Each of the robot's two batteries stands on the floor of a steel tub and must not wander when the machine crosses rough ground. Design what locates its foot and anchors its hold-down.

Datum: the middle of the battery's foot.
- Battery: 483 × 170 mm, 240 high, 43 kg, with 8 mm corner radii.
- A strap crosses the top lengthwise, drawn down by two M8 studs, 254 mm from the middle at either end.
- Sideways, an upright rail stands at 102 mm, and on the other side the floor starts to bend up at 100 mm. A wall stands 277 mm behind.
- A 16 mm floor drain lies at the middle and must stay open.

A 1 g jolt gives 420 N sideways. Water and some acid mist are possible. That makes 120 a year.

The battery needs a rim round its foot and two threads, and the drain under it has to stay open. A flat ring welded to the floor gives all three.

It is laser-cut from 8 mm S235, tapped and painted. Moulded cases vary by about 2 mm either way in length and width, and with only 0.3 mm round the nominal size, one more than 0.6 mm over would not drop in. So the opening is 487 × 174 mm, which leaves 1 mm a side round the largest case and 3 mm round the smallest. PVC strips 1 to 3 mm thick, stuck inside the rim when the battery is fitted, take up what it leaves, so that it cannot gather speed before it meets the edge. The opening's 6 mm corners clear the battery's 8 mm ones.

The long sides are 8 mm wide, since their outer edges, 95 mm from the middle, must stay clear of the rail and of the floor's bend. The ends are 24.5 mm wide to hold the M8 threads at 254 mm, with 6.5 mm of steel left toward the battery. The full 8 mm of plate is one diameter of thread, enough for studs that only draw a strap down. The outer ends, at 268 mm, stop 9 mm short of the wall.

The model, in build123d:

```python
"""Battery frame."""

import math
from build123d import *

WALL_T = 8
BATTERY = (483, 170, 240)
BATTERY_RODS = 254
BATTERY_PLAY = 2  # a side; moulded cases vary by 2 either way, and strips stuck inside the rim take up what each leaves
Z = Vector(0, 0, 1)
SIDES = (-1, 1)
LOW = (Align.CENTER, Align.CENTER, Align.MIN)


def outline(*corners):
    """A face inside corners given anticlockwise: (x, y), (x, y, fillet radius) or (x, y, radius, "arc") for an arc round (x, y)."""
    centres = [Vector(c[:2]) for c in corners]
    radii = [c[2] if len(c) == 4 else 0 for c in corners]
    runs = []
    for k in range(len(corners)):
        a, b, ra, rb = centres[k - 1], centres[k], radii[k - 1], radii[k]
        way = (b - a).normalized().rotate(Axis.Z, math.degrees(math.asin((ra - rb) / (b - a).length)))
        runs.append([a + way.cross(Z) * ra, b + way.cross(Z) * rb, way])
    for corner, before, after in zip(corners, runs, runs[1:] + runs[:1]):
        if len(corner) == 3:
            cut = corner[2] * math.tan(math.radians(before[2].get_angle(after[2])) / 2)
            before[1], after[0] = before[1] - before[2] * cut, after[0] + after[2] * cut
    with BuildSketch() as face:
        with BuildLine():
            for corner, before, after in zip(corners, runs, runs[1:] + runs[:1]):
                Line(*before[:2])
                if len(corner) > 2:
                    TangentArc(before[1], after[0], tangent=before[2])
        make_face()
    return face.sketch


def rectangle(x0, x1, y0, y1, r=0):
    return outline(*[(x, y, r) if r else (x, y) for x, y in ((x0, y0), (x1, y0), (x1, y1), (x0, y1))])


def plate(t, shape, *holes):
    """A flat piece from z = 0 to t; each hole is a diameter followed by its places."""
    with BuildPart() as part:
        extrude(shape, t, dir=Z)
        for d, *places in holes:
            with Locations(*places):
                Cylinder(d / 2, t, align=LOW, mode=Mode.SUBTRACT)
    return part.part


def block(x0, x1, y0, y1, z0, z1, r=0, mode=Mode.ADD):
    """Adds a block with rounded upright edges to the part being built."""
    extrude(Pos(0, 0, z0) * rectangle(x0, x1, y0, y1, r), z1 - z0, dir=Z, mode=mode)


length, width, _ = BATTERY
with BuildPart() as frame:
    add(plate(WALL_T, rectangle(-BATTERY_RODS - 14, BATTERY_RODS + 14, -width / 2 - 10, width / 2 + 10, 10), (8, *[(s * BATTERY_RODS, 0) for s in SIDES])))
    block(-length / 2 - BATTERY_PLAY, length / 2 + BATTERY_PLAY, -width / 2 - BATTERY_PLAY, width / 2 + BATTERY_PLAY, 0, WALL_T, 6, Mode.SUBTRACT)

result = frame.part
```
